This body hangs under a skateboard deck and joins a steering truck, a swing-out battery and a sealed controller; 3,000 a year, for wet roads, from tools without side cores. With x from the centre plane and z from the deck, it stands on a 3.5 mm base held by fourteen M3 screws and takes M5 deck bolts at x ±20.65, y 160, 150.5 and 96.5; a 9.53 mm kingpin leaning 40° toward +y through y 131.6, z 55.2, whose bushing on the deck side ends 20 mm from that point, toward the deck; a 16 mm pivot cup square to it, mouth 40 mm toward +y; a battery 151 wide, y 15 to −171, reaching z 38, with two tongues on its nose that reach y 19 on the deck side of a lip of this body at z 25; a 50 mm latch at its tail; a connector with 31 mm wide flanges on both sides of a wall and a 23 mm waist through it, in a rubber collar; five M3 controller screws and two 38 × 10 mm thermal pads; a 7.94 × 88.9 mm resistor shedding 400 W, and up to 720 W for 30 s, under a clamp with four M3 screws; and a 9 mm lead grommet each side. Shocks put 3 kN on the axle.

Heat, shock and a sealed room in one piece point to die-cast aluminium A380, milled, drilled and powder-coated. The roof over the controller is mostly 3 mm thick, and 25 fins rise up to 11 mm from it at 6 mm pitch. The slots between them narrow from 3.3 mm at the mouth to 2.1 at the root, so the die releases.

The kingpin's hole and the pivot socket are tilted, and no upright core can form them. Cores from above and below hollow them out, and drilling finishes them, with a reamer last through the kingpin's. The kingpin is pressed into a 9.51 mm hole through a boss 12 mm long, with ribs beside its head to stop it turning.

The battery bay is at least 0.4 mm larger than the pack all round, and its front leans forward by nearly 3 mm toward the mouth, which gives the pack room to swing out. The face toward the base is cast 0.5 mm proud and milled flat for the gasket.

CAD program (FreeCAD, mm):

```python
"""Frame, drawn upside down from how it hangs: the deck is at z = 0, and up is away from it."""

import FreeCAD as App
import Part
from FreeCAD import Vector
from math import copysign, cos, radians, sin, tan

FOOT, PLATE_TOP, NECK_TOP, TOP = 3.5, 10, 27.5, 38  # heights
FRAME_TOP = [(27.3, 130, 3), (27.5, 90, 40), (37, 69, 22), (80, 41.5, 20), (80, -70, 2000), (77.5, -167.3, 15), (0, -179.7, 400)]
FRAME_FOOT = [(30, 133, 3), (31, 92, 40), (41, 68.5, 22), (82.7, 42, 20), (82.7, -70, 2000), (80, -170.5, 17), (0, -183, 400)]
PLATE = [(0, 171.6, 60), (29.2, 169, 10), (29.4, 126, 3)]
NECK_SLOPE = [(70, TOP + 1), (70, TOP), (86, TOP), (101, NECK_TOP), (140, NECK_TOP), (140, TOP + 1)]
DECK_ACROSS, DECK_END, DECK_SHORT, DECK_LONG, DECK_HOLE, DECK_BOSS = 41.3, 160, 54, 63.5, 5.5, 11  # skateboard truck pattern, new and old school; ISO 273 medium holes for M5
DECK_HOLES = [(s * DECK_ACROSS / 2, y) for s in (1, -1) for y in (DECK_END, DECK_END - DECK_LONG + DECK_SHORT)]
DECK_TAPS = [(s * DECK_ACROSS / 2, DECK_END - DECK_LONG) for s in (1, -1)]  # blind M5
DECK_TIES = [(x + copysign(DECK_BOSS / 2 - 1, x), y) for x, y in DECK_TAPS]  # webs from their bosses to the wall
SLOTS, FIN_PITCH, SLOT_MOUTH, SLOT_ROOT, SLOT_FLOOR, MID_FLOOR, STEP_FLOOR = 26, 6, 3.3, 2.1, 27, 29, 32
GUSSETS, GUSSET = 3, [(79, 30), (79, TOP - 0.5), (94, 50.5), (94, 30)]
SLOT_FIELD = [(24.2, 99, 1), (24.2, 85, 1), (29.7, 82, 1), (30.2, 68.7, 1), (36, 65.5, 1), (71.8, 42.3, 1), (72.2, 33, 1), (76.5, 30.5, 2), (76.5, -10, 1)]
SLOT_STEPS = {MID_FLOOR: [(25.5, 38, 5), (46, 13.3, 6), (80, 9, 2), (80, -12, 2)], STEP_FLOOR: [(25, 37.5, 5), (36, 24.3, 1), (36, -11, 2)]}
ROOM = [(25, 128, 4), (26, 91, 45), (37, 65, 27), (77.7, 39.2, 15), (77.7, 3.3, 4), (47.5, 8.7, 6), (33.5, 25.6, 4)]
ROOM_STEP, ROOF, STEP_ROOF = [(23, 34.5, 4), (29, 26.5, 1.5)], 24, 29
LID_SCREWS = [(s * x, y) for s in (1, -1) for x, y in [(16, 128), (31.5, 78), (60, 50.5), (70, 4.7), (24, 25.6)]]
RIM_SCREWS = [(s * x, y) for s in (1, -1) for x, y in [(78.8, -85), (45, -172)]]
STOCK = 0.5  # machining stock on cast faces
M3_CLEAR = 3.4
M3_SINK = 6.8
DECK_SINK = 6.2
LID_TAP = 7.5
DECK_TAP = 12
BOARD_TAP = 5.4
CLAMP_TAP = 6
AXLE_Y = 114
AXLE_Z = 70
PIVOT_ANGLE = 40
EYE_TO_AXLE = 23
TRUCK = App.Placement(
    Vector(0, AXLE_Y + EYE_TO_AXLE * cos(radians(PIVOT_ANGLE)), AXLE_Z - EYE_TO_AXLE * sin(radians(PIVOT_ANGLE))),
    App.Rotation(Vector(1, 0, 0), -PIVOT_ANGLE))
SOCKET_D = 16
SOCKET_MOUTH = 40
SOCKET_DEPTH = 11
SOCKET_END = 54
POST = [(12.4, 183, 11), (12.4, 142, 2)]
TOWER, TOWER_FACE, TOWER_ROOF = [(15, 15, 14.5), (15, -28.5, 14.5)], -20, -26
KINGPIN_AF = 14.3
KINGPIN_HOLE, KINGPIN_SEAT = 9.51, -32  # pressed into a reamed boss with anaerobic sealant, which shuts its knurl
LEADS_HOLE = 9
INLET_X = 29.2
INLET_Z = 16
INLET_WALL = 4.4
INLETS = [App.Placement(Vector(s * INLET_X, AXLE_Y, INLET_Z), App.Rotation(Vector(0, 1, 0), s * 90)) for s in (1, -1)]
CONTROLLER_BACK = 20
PAD_GAP = 1.25
CONTROLLER_SCREWS = [(72, 20), (-72, 20), (29, 34.5), (-29, 34.5), (0, 65)]
BRIDGE_X = 52.5
BRIDGE_Y = 33
PAD_SIZE = (38, 10)
PAD_CORNER = 3
RESISTOR_D, RESISTOR_LENGTH, RESISTOR_Y, RESISTOR_Z, CHANNEL_HALF = 7.94, 88.9, 49.5, 27, 48  # 5/16 x 3 1/2 in cartridge
CLAMP_SEAT = 24.3
CLAMP_X = 21
CLAMP_LAND = (92, 22, 6.35)
CLAMP_HOLES = [(a * CLAMP_X, b * 6.5) for a in (1, -1) for b in (1, -1)]
CONNECTOR_HALF = 13
NOTCH_DEPTH = 18
NOTCH_FLARE = 0.05
NOTCH_CHAMFER = 1.2
NOSE_Y = 15.2
JOINT = 25
BAY_PLAY = 0.4
BAY_LEAN = 2.7
LIP = 5
PACK_FRONT = [(33, NOSE_Y, 6), (44.5, 3.2, 10), (75.5, -1.8, 6)]
PACK_SIDE = [(75.6, -70, 2000), (73.5, -163.5, 12)]
PACK = [*PACK_FRONT, *PACK_SIDE, (0, -175.7, 370)]
LATCH_Z = 14
LATCH_HALF = 25
LATCH_PIN = 3
SIDES = (1, -1)


def outline(corners, inset=0, z=0):
    """A rounded outline at height z, moved inward by inset. The half given is mirrored about x = 0."""
    corners = [*corners, *[(-x, y, r) for x, y, r in corners[::-1] if x]]
    arcs = []
    for a, b, c in zip(corners[-1:] + corners[:-1], corners, corners[1:] + corners[:1]):
        u, v = (Vector(*b[:2]) - Vector(*a[:2])).normalize(), (Vector(*c[:2]) - Vector(*b[:2])).normalize()
        point = Vector(b[0], b[1], z) + Vector(u.y + v.y, -u.x - v.x, 0) * (inset / (1 + u.dot(v)))
        radius = max(b[2] + inset * copysign(1, u.cross(v).z), 0.5)
        half_turn = u.getAngle(v) / 2
        reach = radius * tan(half_turn)
        middle = point + (v - u).normalize() * (radius * (1 / cos(half_turn) - 1))
        arcs.append((point - u * reach, middle, point + v * reach))
    edges = []
    last = arcs[0][0]
    for start, middle, end in arcs[::-1]:
        edges += [Part.LineSegment(last, end).toShape(), Part.Arc(end, middle, start).toShape()]
        last = start
    return Part.Wire(edges)


def between(*wires):
    """A ruled loft through placed wires."""
    return Part.makeLoft(list(wires), True, True)


def drafted(corners, *levels):
    """An outline raised through levels of (z, inset)."""
    return between(*[outline(corners, inset, z) for z, inset in levels])


def block(half_width, y0, y1, *levels, radius=1):
    """A drafted block, centred on x = 0."""
    return drafted([(half_width, y1, radius), (half_width, y0, radius)], *levels)


def turned(*profile):
    """A body of revolution about z from (radius, z)."""
    wire = Part.makePolygon([Vector(r, 0, z) for r, z in [*profile, profile[0]]])
    return Part.Face(wire).revolve(Vector(0, 0, 0), Vector(0, 0, 1), 360)


def across(profile, half_width):
    """A (y, z) profile drawn out to both sides."""
    wire = Part.makePolygon([Vector(-half_width, y, z) for y, z in [*profile, profile[0]]])
    return Part.Face(wire).extrude(Vector(2 * half_width, 0, 0))


def moved(shape, spot):
    """A copy of a shape at a point or placement."""
    if not isinstance(spot, App.Placement):
        spot = App.Placement(Vector(*spot), App.Rotation())
    shape = shape.copy()
    shape.Placement = spot * shape.Placement
    return shape


def placed(tool, *spots):
    """Copies of a body at points or placements."""
    return [moved(tool, spot) for spot in spots]


def on_pivot(y):
    """A place on the pivot's axis, with z out of the socket."""
    return TRUCK * App.Placement(Vector(0, y, 0), App.Rotation(Vector(1, 0, 0), 90))


def boss(radius, tip, root, draft=2):
    """A round boss or core pin that grows from its tip to its root."""
    return turned((0, tip), (radius, tip), (radius + abs(root - tip) * tan(radians(draft)), root), (0, root))


def tapped(thread, pitch, depth):
    """A blind tapped hole along +z, with its run-out and the drill's point."""
    core, drilled = (thread - pitch) / 2, depth + 2 * pitch
    return turned((0, -1), (thread / 2, -1), (thread / 2, depth), (core, depth), (core, drilled), (0, drilled + 0.6 * core))


def countersunk(depth, hole=M3_CLEAR, sink=M3_SINK):
    """A hole along +z, countersunk at z = 0; for an ISO 10642 M3 screw unless told otherwise."""
    return turned((0, -1), (sink / 2, -1), (sink / 2, 0), (hole / 2, (sink - hole) / 2), (hole / 2, depth), (0, depth))


def tower():
    """The kingpin tower: it leaves its sloping face along the kingpin, then falls steeply."""
    (x, near, r), (_, far, _) = TOWER
    return between(outline([(x + 2.5, 134, r), (x + 2.5, 76, r)], z=PLATE_TOP - 2),
                   moved(outline([(x + 0.4, near + 8, r), (x + 0.4, far, r)], z=TOWER_FACE - 8), TRUCK),
                   moved(outline(TOWER, z=TOWER_FACE), TRUCK))


def latch_notches():
    """The stepped opening in the frame's tail, for the latch and its pin."""
    return [block(LATCH_HALF + 2, -190, -166, (FOOT - 2, 0), (31, 1.4), radius=2),
            block(31, -191, -165, (FOOT - 2, 0), (LATCH_Z + LATCH_PIN / 2 + 0.1, 0.7), radius=2)]


def connector_notch(y0, y1, rim, way):
    """A notch for a connector and its collar, open at z = rim; way is 1 if it goes up from there."""
    deep = NOTCH_DEPTH - NOTCH_CHAMFER
    return block(CONNECTOR_HALF, y0, y1, (rim - 2 * way, -NOTCH_FLARE * (deep + 2)), (rim + way * deep, 0), (rim + way * NOTCH_DEPTH, NOTCH_CHAMFER), radius=2)


def hole_cores():
    """Upright cores from above and below, which leave little of the pivot socket and the kingpin's hole to be drilled."""
    def core(mouth, *levels):
        return between(*[moved(Part.Wire(Part.makeCircle(r)), App.Placement(Vector(0, 0, z), App.Rotation()) * mouth) for z, r in levels])

    socket = moved(drilled(SOCKET_D - 2 * STOCK, SOCKET_DEPTH + 9.5), on_pivot(SOCKET_MOUTH - 10))
    kingpin = moved(drilled(KINGPIN_HOLE - 2 * STOCK, 25), TRUCK * App.Placement(Vector(0, 0, TOWER_FACE + 5), App.Rotation()))
    roof = moved(block(15, SOCKET_END - 30, SOCKET_END + 30, (-30, 0), (5.4, 0)), TRUCK)
    return [core(on_pivot(SOCKET_MOUTH), (2, 7.3), (-22, 6)).common(socket),
            core(on_pivot(SOCKET_END), (-8, 5.6), (16, 4.3)).common(roof),
            *[core(TRUCK * App.Placement(Vector(0, 0, z), App.Rotation()), (way, 4), (-16 * way, 3.1)).common(kingpin)
              for z, way in [(TOWER_FACE, 1), (KINGPIN_SEAT, -1)]]]


def drilled(d, depth):
    """A hole down from z = 0, with the drill's point."""
    return turned((0, 1), (d / 2, 1), (d / 2, -depth), (0, -depth - 0.3 * d))


def fin_slots():
    """What is taken out between the fins."""
    rise = TOP + 1 - SLOT_FLOOR
    corners = [(-SLOT_ROOT / 2, 0), (SLOT_ROOT / 2, 0), (SLOT_MOUTH / 2 + 0.05, rise), (-SLOT_MOUTH / 2 - 0.05, rise), (-SLOT_ROOT / 2, 0)]
    slot = Part.Face(Part.makePolygon([Vector(x, 105, SLOT_FLOOR + z) for x, z in corners])).extrude(Vector(0, -120, 0))
    slots = Part.makeCompound(placed(slot, *[((i - (SLOTS - 1) / 2) * FIN_PITCH, 0) for i in range(SLOTS)]))
    slots = slots.common(drafted(SLOT_FIELD, (SLOT_FLOOR - 1, 0.6), (TOP + 2, -0.1)))
    for floor, corners in SLOT_STEPS.items():
        slots = slots.cut(drafted(corners, (SLOT_FLOOR - 1, -0.6), (floor, 0.4)))
    # hump over the brake resistor
    hump = turned((0, -80), (4, -80), (4, -55), (6.4, -53), (6.4, 53), (4, 55), (4, 80), (0, 80))
    slots = slots.cut(moved(hump, App.Placement(Vector(0, RESISTOR_Y, RESISTOR_Z), App.Rotation(Vector(0, 1, 0), 90))))
    # raised floors over the clamp's screws
    floor = across([(10, ROOF), (70, ROOF), (57, STEP_FLOOR + 1.2), (10, STEP_FLOOR + 1.2)], FIN_PITCH / 2)
    slots = slots.cut(placed(floor, (CLAMP_X, 0), (-CLAMP_X, 0)))
    # and over two of the controller's
    floor = block(FIN_PITCH / 2, -4, 3.5, (SLOT_FLOOR - 1, -0.3), (MID_FLOOR, 0))
    slots = slots.cut(placed(floor, *[(copysign(4.5 * FIN_PITCH, x), y) for x, y in CONTROLLER_SCREWS[2:4]]))
    return slots.cut(tower())


def frame_room():
    """The sealed room for the controller, as cast."""
    low = FOOT - 2 * STOCK
    channel = Part.makeCylinder(RESISTOR_D / 2 - STOCK, RESISTOR_LENGTH, Vector(-RESISTOR_LENGTH / 2, RESISTOR_Y, RESISTOR_Z), Vector(1, 0, 0))  # channel for the resistor
    room = (
        drafted(ROOM, (low, 0), (ROOF, 0.8))
        .fuse(drafted(ROOM_STEP, (ROOF - 1, 0), (STEP_ROOF, 0.5)))
        .fuse(channel)
        .fuse(across([(RESISTOR_Y + y, RESISTOR_Z + z) for y, z in [(-3.75, -3.5), (3.75, -3.5), (3.42, 0.5), (-3.42, 0.5)]], RESISTOR_LENGTH / 2))
        .cut(placed(boss(3.6, low - 0.5, ROOF + 5.5, 1.5), *LID_SCREWS))
        .cut(placed(boss(DECK_BOSS / 2, low - 0.5, ROOF + 1, 1), *DECK_TAPS))
        .cut(placed(block(3.5, -4.8, 4.8, (low - 0.5, 0), (ROOF + 1, -0.4)), *DECK_TIES))
        .cut(placed(boss(3.2, CONTROLLER_BACK - STOCK, ROOF + 0.5, 5), *CONTROLLER_SCREWS))
    )
    # pedestals for the thermal pads
    pedestal = block(PAD_SIZE[0] / 2, -PAD_SIZE[1] / 2, PAD_SIZE[1] / 2, (CONTROLLER_BACK + PAD_GAP - STOCK, 0), (ROOF + 0.5, -0.4), radius=PAD_CORNER)
    room = room.cut(placed(pedestal, *[(s * BRIDGE_X, BRIDGE_Y) for s in SIDES]))
    # inside the tower
    shaft = between(outline([(13.2, 125, 11), (13.2, 85, 11)], z=ROOF - 2), moved(outline([(12, 11.5, 11), (12, -25.5, 11)], z=TOWER_ROOF), TRUCK))
    # the kingpin's boss
    seat = block(8.5, 104.8, 120.5, (ROOF - 1, 0), (52, -0.6), radius=4).common(moved(block(12, -20, 20, (KINGPIN_SEAT, 0), (TOWER_FACE, 0)), TRUCK))
    # ribs that key its head
    rib = block(4, 106.5, 111.5, (ROOF + 0.5, 0), (47, -0.4))
    shaft = shaft.cut(seat).cut(placed(rib, *[(s * (KINGPIN_AF / 2 + 4.3), 0) for s in SIDES]))
    return room.fuse(shaft)


def frame_casting():
    low = FOOT - STOCK
    body = between(outline(FRAME_FOOT, z=low), outline(FRAME_TOP, z=TOP - 0.8), outline(FRAME_TOP, 0.7, TOP))
    # the fins run down to the neck
    slope = across(NECK_SLOPE, 50)
    bend = min(slope.Edges, key=lambda edge: edge.CenterOfMass.distanceToPoint(Vector(0, *NECK_SLOPE[2])))
    body = body.cut(slope.makeFillet(18, [bend])).fuse(tower())
    # the middle fins climb the tower
    gusset = across(GUSSET, FIN_PITCH).common(block(1.45, 70, 100, (SLOT_FLOOR, 0), (55, 0.5), radius=0.8))
    body = body.fuse(placed(gusset, *[((i - (GUSSETS - 1) / 2) * FIN_PITCH, 0) for i in range(GUSSETS)]))
    body = body.fuse(drafted(PLATE, (low, 0), (PLATE_TOP - 1.5, 0.3), (PLATE_TOP, 2.2)))
    # pivot post, cored from below
    crown = moved(drafted([(12.8, 11.5, 12.5), (12.8, -60, 1)], (-50, 0), (0, 0)), on_pivot(SOCKET_MOUTH))
    body = body.fuse(drafted(POST, (low, 0), (40, 1.2)).common(crown))
    body = body.cut(drafted(POST, (low - 1, 3.5), (40, 4.9)).common(across([(149, low - 1), (157.8, 18.8), (168.2, 10.1), (182, 26.5), (182, low - 1)], 12)))
    # battery bay: its front leans forward, so that the pack can swing out
    mouth = [*[(x, y + BAY_LEAN, r) for x, y, r in PACK_FRONT], *PACK[len(PACK_FRONT):]]
    body = body.cut(between(outline(PACK, -BAY_PLAY - 0.7, low - 1), outline(PACK, -BAY_PLAY, JOINT), outline(mouth, -BAY_PLAY - 0.35, TOP + 1)))
    lip = block(31, 5, NOSE_Y + BAY_PLAY + LIP, (low - 1, -0.7), (JOINT, 0), radius=2)
    for notch in [lip, connector_notch(17, 30, FOOT, 1), *latch_notches()]:
        body = body.cut(notch)
    body = body.cut(placed(boss(1.5, FOOT + DECK_TAP + 1, low - 1, 2), *DECK_TAPS))
    for core in [frame_room(), fin_slots(), *hole_cores()]:
        body = body.cut(core)
    # the slots over these bosses go deeper
    deeper = block(0.75, -3, 1.4, (SLOT_FLOOR - 6.5, 0), (SLOT_FLOOR + 0.5, -0.25), radius=0.6)
    return body.cut(placed(deeper, *[(copysign(3.5 * FIN_PITCH, x), y) for x, y in DECK_TAPS]))


# gasket face, pedestals and board seats
pad_x, pad_y = PAD_SIZE[0] + 1, PAD_SIZE[1] + 1
pad = Part.makeBox(pad_x, pad_y, 1, Vector(-pad_x / 2, -pad_y / 2, CONTROLLER_BACK + PAD_GAP - 1))
machined = [
    Part.makeBox(200, 400, 5, Vector(-100, -200, FOOT - 5)),
    *placed(pad, *[(s * BRIDGE_X, BRIDGE_Y) for s in SIDES]),
    *placed(Part.makeCylinder(4, 1, Vector(0, 0, CONTROLLER_BACK - 1)), *CONTROLLER_SCREWS),
    *placed(tapped(3, 0.5, BOARD_TAP), *[(x, y, CONTROLLER_BACK) for x, y in CONTROLLER_SCREWS]),
]

# land for the resistor's clamp
land_x, land_y, land_r = CLAMP_LAND
land = Part.Face(outline([(land_x / 2, land_y / 2, land_r), (land_x / 2, -land_y / 2, land_r)])).extrude(Vector(0, 0, -1))
machined.append(moved(land, (0, RESISTOR_Y, CLAMP_SEAT)))
machined += placed(tapped(3, 0.5, CLAMP_TAP), *[(x, RESISTOR_Y + y, CLAMP_SEAT) for x, y in CLAMP_HOLES])

# the resistor's bed
bed_r = RESISTOR_D / 2
bed_m = bed_r * sin(radians(45))
bed = Part.Face(Part.Wire([
    Part.LineSegment(Vector(-CHANNEL_HALF, bed_r, 0), Vector(CHANNEL_HALF, bed_r, 0)).toShape(),
    Part.Arc(Vector(CHANNEL_HALF, bed_r, 0), Vector(CHANNEL_HALF + bed_r, 0, 0), Vector(CHANNEL_HALF, -bed_r, 0)).toShape(),
    Part.LineSegment(Vector(CHANNEL_HALF, -bed_r, 0), Vector(-CHANNEL_HALF, -bed_r, 0)).toShape(),
    Part.Arc(Vector(-CHANNEL_HALF, -bed_r, 0), Vector(-CHANNEL_HALF - bed_r, 0, 0), Vector(-CHANNEL_HALF, bed_r, 0)).toShape(),
])).extrude(Vector(0, 0, ROOF - RESISTOR_Z))
bed_top = Part.Face(Part.Wire([
    Part.Arc(Vector(-CHANNEL_HALF - bed_r, 0, 0), Vector(-CHANNEL_HALF - bed_m, bed_m, 0), Vector(-CHANNEL_HALF, bed_r, 0)).toShape(),
    Part.LineSegment(Vector(-CHANNEL_HALF, bed_r, 0), Vector(CHANNEL_HALF, bed_r, 0)).toShape(),
    Part.Arc(Vector(CHANNEL_HALF, bed_r, 0), Vector(CHANNEL_HALF + bed_m, bed_m, 0), Vector(CHANNEL_HALF + bed_r, 0, 0)).toShape(),
    Part.LineSegment(Vector(CHANNEL_HALF + bed_r, 0, 0), Vector(-CHANNEL_HALF - bed_r, 0, 0)).toShape(),
])).revolve(Vector(0, 0, 0), Vector(1, 0, 0), 180)
machined += [moved(part, (0, RESISTOR_Y, RESISTOR_Z)) for part in (bed, bed_top)]

machined += [
    *placed(tapped(3, 0.5, LID_TAP), *[(x, y, FOOT) for x, y in LID_SCREWS + RIM_SCREWS]),
    *placed(tapped(5, 0.8, DECK_TAP), *[(x, y, FOOT) for x, y in DECK_TAPS]),
    *placed(countersunk(8, DECK_HOLE, DECK_SINK), *[App.Placement(Vector(x, y, PLATE_TOP), App.Rotation(Vector(0, 1, 0), 180)) for x, y in DECK_HOLES]),
    moved(drilled(KINGPIN_HOLE, TOWER_FACE - KINGPIN_SEAT + 1), TRUCK * App.Placement(Vector(0, 0, TOWER_FACE), App.Rotation())),
    *placed(drilled(LEADS_HOLE, INLET_WALL + 1), *INLETS),
    moved(drilled(SOCKET_D, SOCKET_DEPTH), on_pivot(SOCKET_MOUTH)),
]

result = frame_casting().cut(machined).removeSplitter()
Part.show(result)
```
